Labs must be able to clean their robot's air filter without opening it from above. This part closes the air inlet in the floor from below, and filter and fan come out with it.

Datum: the fan's axis and the floor's underside, 85 mm above the ground; x points rearward. The floor's opening is 86 mm square, with M4 threads at x ±16, y ±56. The fan is 80 mm square and 25 thick, with a 76.4 mm bore, a 35 mm hub and 4.3 mm holes on a 71.5 mm square. The filter, 80 x 80 x 2.5 with the same holes, goes under it. Together they weigh about 90 g.

The robot climbs 80 mm steps. When its tyres touch one, the step's edge is at x −29, and everything ahead of that is over the step. Stones and spray hit it. 300 a year.

There are only 5 mm between floor and step, so this is a flat 1.5 mm plate of DC01, laser-cut and powder-coated. It hangs 83.5 mm above the ground.

The plate is 104 x 136 mm. It laps the opening by 9 mm in front and behind, and by 25 mm at the sides, where the screws are. Their heads hang another 2.2 mm lower but reach only to x −20, so they stay behind the step's edge.

Four 4 mm holes on the fan's square take pressed-in studs. Filter and fan are stacked on these and nutted on the bench, and the whole cassette is then held by four screws.

Eleven slots, 4 mm wide with 2.5 mm webs, follow the round bore. They open about 2,650 mm², or 58 % of the fan's bore, and keep larger stones off the filter.

CAD program (build123d, mm):

```python
"""Inlet grille. It closes the floor's opening from below, and carries filter and fan on four pressed-in studs.

Here z = 0 is the grille's own underside, 1.5 mm below the floor's; x and y start from the fan's axis.
"""

import math
from build123d import *

CLEAR = {3: 3.4, 4: 4.5, 5: 5.5, 6: 6.6, 8: 9}  # clearance holes
SHEET = 1.5
FAN_BORE = 76.4
FAN_PITCH = 71.5
FAN_HOLES = [(x * FAN_PITCH / 2, y * FAN_PITCH / 2) for x in (-1, 1) for y in (-1, 1)]
GRILLE = (104, 136)
GRILLE_HOLES = [(x * 16, y * 56) for x in (-1, 1) for y in (-1, 1)]  # the screws' heads stay behind the tyres' fronts, clear of a step's edge
VENT_W, VENT_PITCH, INLET_COUNT = 4, 6.5, 11

with BuildPart() as grille:
    with BuildSketch():
        RectangleRounded(*GRILLE, 10)
        for k in range(INLET_COUNT):
            y = (k - (INLET_COUNT - 1) / 2) * VENT_PITCH
            with Locations((0, y)):
                SlotOverall(round(math.sqrt(FAN_BORE**2 - 4 * y**2) - 2), VENT_W, mode=Mode.SUBTRACT)
        for places, d in ((FAN_HOLES, 4), (GRILLE_HOLES, CLEAR[4])):
            with Locations(*places):
                Circle(d / 2, mode=Mode.SUBTRACT)
    extrude(amount=SHEET)

result = grille.part
```
